Closing the gear room of a servo that works 1 m under water, this cover also carries the servo in its vehicle against a 13 N rod pull along x at z 29.3. Take z from the servo's underside and x from its centre: it sits on a 23 x 12 mm body and gasket at z 16, fits over the body's lip, 10.12 mm wide outside, 1 mm high and running from x -2.4 round the +x end, rises through a 23.5 x 12.5 mm opening, hangs from two M2 screws 28.6 mm apart, and takes four 1.1 mm case screws at (±10.15, ±4.65) up to z 18.8. Inside turn gears up to 9.8 mm across; the output gear at x -5.52, topping out at z 22.8, has a 4.87 mm hub in a 6.75 mm groove 1.7 deep, a 4 mm shaft with a 3.9 x 0.6 mm ring, and a 32° lug, 3.4 to 4.85 mm out and up to z 23.5, to be stopped after 190° at 0.15 N m, while a 1 mm gear pin at x 0.48 ends at z 23.85; 100,000 a year.

Bearing, seal, stops and mounting all meet here, so one moulding in glass-filled nylon does the lot.

A boss dips into the gear's groove and guides the hub in a 4.95 mm bore. The same core pin forms the ring's gland above it, so the two are concentric. The radial gap of (4.95 - 4) / 2 = 0.475 mm squeezes the 0.6 mm ring by a fifth.

Two stops hang from the ceiling. Between them the lug runs in a track sunk 0.2 mm, which leaves 0.6 mm of roof. The gear pin's tip stands in a blind socket under a small pip, with 0.4 mm of roof, so there is no hole to seal.

The mounting tabs are 1.5 mm thick. The 13 N pull, 10.9 mm above their top faces, loads each with 13 x 10.9 / 28.6 = 5.0 N, which is little. The case screws cut their threads in 0.95 mm pilot holes, 3.6 mm deep.

The model, in build123d:

```python
"""Gear cover."""

from math import radians, tan
from build123d import *

FACES = (0.8, 0.8, 1.3, 3.6)
MOTOR_CENTRES = 5.04
PIN_CENTRES = 6
WHEEL_GAPS = (0.3, 0.25, 0.3, 0.25)
THRUST_PLAY = 0.05  # at each of the three thrust faces on an axis
MOTOR_X = (MOTOR_CENTRES + PIN_CENTRES) / 2
OUTPUT_X = -MOTOR_X
PIN_X = OUTPUT_X + PIN_CENTRES
CASE_L, CASE_W, CORNER_R, EDGE_R, SEAM_EDGE = 23, 12, 0.8, 0.3, 0.12
DECK_Z = 16
TOP_Z = 21
TURRET_Z = 24.2
COVER_WALL = 0.85
DRAFT, SHORT_DRAFT = 0.5, 1
WELL_Z = 15.2
WHEEL_Z = [WELL_Z + sum(WHEEL_GAPS[:k + 1]) + sum(FACES[:k]) for k in range(4)]
GEAR_TOP_Z = WHEEL_Z[3] + FACES[3]
TURRET_D, LOBE_D, WAIST_R, FOOT_W = 11.7, 6, 0.6, 0.35
COLLAR_D, PIP_D, COLLAR_H, BLEND_R = 5.4, 2, 0.3, 0.14
DIMPLE_X, DIMPLE_D, DIMPLE_DEPTH, GATE_PIP_D, GATE_PIP_H = -1.6, 1.6, 0.25, 0.7, 0.15
LABEL_X, LABEL_L, LABEL_W, LABEL_DEPTH = 7.3, 6, 9.2, 0.1
TAB_Z, TAB_T, TAB_SPAN, TAB_ROOT_W, TAB_TIP_W, TAB_EDGE_R = 16.9, 1.5, 33, 10.2, 8, 0.2
MOUNT_PITCH, MOUNT_D = 28.6, 2.1  # for M2 screws
CEILING_Z, LUG_TRACK_Z = 23.4, 23.6
SEAL_BOSS_D, SOCKET_BOSS_D, STOP_ARC, STOP_GAP = 6.55, 2.2, 30, 0.1
DECK_LIP_W = 10.12
DECK_LIP_END_X = -2.4
LIP_PLAY = 0.03
LEAD_IN = 0.15
KEY_L, KEY_T, REBATE_H = 0.7, 0.45, 0.2
CHANNEL_T = 0.58
CHANNEL_W = DECK_LIP_W + 2 * CHANNEL_T
GEAR_ROOM_W = DECK_LIP_W + 2 * LIP_PLAY
SCREW_D = 1.1
SCREW_INSET = 1.35
PILOT_D = 0.95
PILOT_DEPTH = 3.6
SCREW_SPOTS = [(i * (CASE_L / 2 - SCREW_INSET), j * (CASE_W / 2 - SCREW_INSET)) for i in (-1, 1) for j in (-1, 1)]
JOURNAL_D, JOURNAL_PLAY = 4, 0.08
SEAL_BORE_D = 4.95
GLAND_L = 0.75
GROOVE_DEPTH = 1.7
TRAVEL = 190
LUG_ARC = 32
PIN_D = 1
PIN_L = 12
PIN_Z = 11.85
SOCKET_PLAY = 0.01
PIN_END_PLAY = 0.25


def level(z, x=0, y=0):
    return Plane((x, y, z))


def drafted(sketch, height, angle):
    """A level sketch, extruded up or down by height, that narrows by angle on its way."""
    way, prisms = Vector(0, 0, height), []
    for face in sketch.faces():
        prism = Solid.extrude(face, way)
        sides = prism.faces().filter_by(lambda f: abs(f.normal_at().Z) < 0.5)
        prisms.append(prism.draft(sides, Plane(face.center(), z_dir=way), angle))
    return prisms


def stadium(z, width, band=0):
    """The outline round the output and motor axes; with band, only a strip that wide inside it."""
    with BuildSketch(level(z)) as outline:
        SlotCenterToCenter(2 * MOTOR_X, width)
        if band:
            SlotCenterToCenter(2 * MOTOR_X, width - 2 * band, mode=Mode.SUBTRACT)
    return outline.sketch


def sector(plane, radii, start, arc):
    with BuildSketch(plane) as outline:
        with BuildLine():
            inner = CenterArc((0, 0), radii[0], start, arc)
            outer = CenterArc((0, 0), radii[1], start, arc)
            Line(inner @ 0, outer @ 0)
            Line(inner @ 1, outer @ 1)
        make_face()
    return outline.sketch


with BuildPart() as cover:
    with BuildSketch(level(DECK_Z), mode=Mode.PRIVATE) as outline:
        RectangleRounded(CASE_L, CASE_W, CORNER_R)
    add(drafted(outline.sketch, TOP_Z - DECK_Z, DRAFT))
    fillet(cover.edges().group_by(Axis.Z)[-1], EDGE_R)
    # Turret and lobe, blended into each other and into the top
    with BuildPart() as turret:
        with BuildSketch(level(TOP_Z), mode=Mode.PRIVATE) as plan:
            for x, d in ((OUTPUT_X, TURRET_D), (PIN_X, LOBE_D)):
                with Locations((x, 0)):
                    Circle(d / 2)
            fillet(plan.vertices().filter_by(lambda v: abs(v.Y) > WAIST_R), WAIST_R)
        add(drafted(plan.sketch, TURRET_Z - TOP_Z, DRAFT))
        with BuildSketch(level(TOP_Z)):
            for x, d in ((OUTPUT_X, TURRET_D + 2 * FOOT_W), (PIN_X, LOBE_D + 2 * WAIST_R)):
                with Locations((x, 0)):
                    Circle(d / 2)
        extrude(amount=-2 * EDGE_R)
        top, foot = turret.faces().filter_by(Plane.XY).sort_by(Axis.Z)[:-3:-1]
        fillet(top.edges() + foot.inner_wires()[0].edges(), EDGE_R)
    add(drafted(outline.sketch, TURRET_Z - DECK_Z + COLLAR_H, DRAFT), mode=Mode.INTERSECT)
    chamfer(cover.edges().group_by(Axis.Z)[0], SEAM_EDGE)
    # Mounting tabs
    with BuildPart() as tabs:
        with BuildSketch(level(TAB_Z), mode=Mode.PRIVATE) as plan:
            side = [(-TAB_SPAN / 2, TAB_TIP_W / 2), (-CASE_L / 2, TAB_ROOT_W / 2), (CASE_L / 2, TAB_ROOT_W / 2), (TAB_SPAN / 2, TAB_TIP_W / 2)]
            Polygon(*[(-x, -y) for x, y in side[::-1]], *side[::-1], align=None)
            fillet(plan.vertices().filter_by(lambda v: abs(v.X) > CASE_L / 2 + 1), CORNER_R)
        add(drafted(plan.sketch, TAB_T, SHORT_DRAFT))
        fillet(tabs.edges().group_by(Axis.Z)[-1], TAB_EDGE_R)
        with Locations((-MOUNT_PITCH / 2, 0, TAB_Z), (MOUNT_PITCH / 2, 0, TAB_Z)):
            Hole(MOUNT_D / 2)
    with BuildSketch(Plane.XZ) as roots:
        wall_x = CASE_L / 2 - (TAB_Z + TAB_T - DECK_Z) * tan(radians(DRAFT))
        with Locations((0, TAB_Z + TAB_T + TAB_EDGE_R / 2)):
            Rectangle(2 * (wall_x + TAB_EDGE_R), TAB_EDGE_R)
            with Locations((-wall_x - TAB_EDGE_R, TAB_EDGE_R / 2), (wall_x + TAB_EDGE_R, TAB_EDGE_R / 2)):
                Circle(TAB_EDGE_R, mode=Mode.SUBTRACT)
    extrude(amount=TAB_ROOT_W / 2 - EDGE_R, both=True)
    # Collar, pip over the gear pin, dimple with its gate, and label recess
    with BuildSketch(level(TURRET_Z)):
        for x, d in ((OUTPUT_X, COLLAR_D), (PIN_X, PIP_D)):
            with Locations((x, 0)):
                Circle(d / 2)
    extrude(amount=COLLAR_H)
    fillet(cover.edges(Select.LAST).filter_by(GeomType.CIRCLE), BLEND_R)
    with Locations((DIMPLE_X, 0, TURRET_Z)):
        Hole(DIMPLE_D / 2, DIMPLE_DEPTH)
    with BuildSketch(level(TURRET_Z - DIMPLE_DEPTH, DIMPLE_X)):
        Circle(GATE_PIP_D / 2)
    extrude(amount=GATE_PIP_H)
    with BuildSketch(level(TOP_Z, LABEL_X)):
        RectangleRounded(LABEL_L, LABEL_W, EDGE_R)
    extrude(amount=-LABEL_DEPTH, mode=Mode.SUBTRACT)
    # Gear room with two keys that butt on the ends of the deck's lip, and the top of the gasket's channel
    with BuildSketch(level(DECK_Z), mode=Mode.PRIVATE) as room:
        SlotCenterToCenter(2 * MOTOR_X, GEAR_ROOM_W)
        with Locations(*[(DECK_LIP_END_X - LIP_PLAY - KEY_L / 2, j * GEAR_ROOM_W / 2) for j in (-1, 1)]):
            Rectangle(KEY_L, 2 * KEY_T, mode=Mode.SUBTRACT)
    add(drafted(room.sketch, TOP_Z - COVER_WALL - DECK_Z, DRAFT), mode=Mode.SUBTRACT)
    extrude(stadium(DECK_Z, CHANNEL_W), amount=REBATE_H, mode=Mode.SUBTRACT)
    for x, d in ((OUTPUT_X, TURRET_D), (PIN_X, LOBE_D)):
        with BuildSketch(level(WHEEL_Z[3], x)):
            Circle(d / 2 - COVER_WALL)
        extrude(amount=CEILING_Z - WHEEL_Z[3], taper=DRAFT, mode=Mode.SUBTRACT)
    # Seal boss, pin boss and the two travel stops
    seal_boss_z, socket_z = GEAR_TOP_Z - GROOVE_DEPTH + THRUST_PLAY, GEAR_TOP_Z + THRUST_PLAY
    for x, z, d in ((OUTPUT_X, seal_boss_z, SEAL_BOSS_D), (PIN_X, socket_z, SOCKET_BOSS_D)):
        with BuildSketch(level(z, x)):
            Circle(d / 2)
        extrude(amount=CEILING_Z - z)
    stop_at = 180 - (TRAVEL + LUG_ARC) / 2
    for start in (stop_at - STOP_ARC, -stop_at):
        stop = sector(level(CEILING_Z, OUTPUT_X), (SEAL_BORE_D / 2, (TURRET_D - COVER_WALL) / 2), start, STOP_ARC)
        extrude(stop, amount=CEILING_Z - GEAR_TOP_Z - STOP_GAP, dir=(0, 0, -1))
    # The lug's track, sunk in the ceiling from stop to stop
    room_r = TURRET_D / 2 - COVER_WALL - (CEILING_Z - WHEEL_Z[3]) * tan(radians(DRAFT))
    track = sector(level(CEILING_Z, OUTPUT_X), (SEAL_BOSS_D / 2, room_r), stop_at, TRAVEL + LUG_ARC)
    extrude(track, amount=LUG_TRACK_Z - CEILING_Z, dir=(0, 0, 1), mode=Mode.SUBTRACT)
    # One core pin forms the hub's bearing, the ring's gland and the outer land
    with Locations(Location((OUTPUT_X, 0, seal_boss_z), (180, 0, 0))):
        CounterBoreHole((JOURNAL_D + JOURNAL_PLAY) / 2, SEAL_BORE_D / 2, GEAR_TOP_Z + GLAND_L - seal_boss_z)
    chamfer(cover.edges(Select.LAST).filter_by(GeomType.CIRCLE).sort_by(Axis.Z)[0], LEAD_IN)
    with Locations(Location((PIN_X, 0, socket_z), (180, 0, 0))):
        CounterSinkHole((PIN_D + SOCKET_PLAY) / 2, PIN_D / 2 + LEAD_IN, PIN_Z + PIN_L + PIN_END_PLAY - socket_z, 90)
    # Pilot holes for the case screws
    with BuildSketch(level(DECK_Z)):
        with Locations(*SCREW_SPOTS):
            Circle(PILOT_D / 2)
    extrude(amount=PILOT_DEPTH, mode=Mode.SUBTRACT)
    chamfer(cover.edges().group_by(Axis.Z)[0].filter_by(GeomType.CIRCLE).filter_by(lambda e: e.radius < SCREW_D / 2), LEAD_IN)

result = cover.part
```
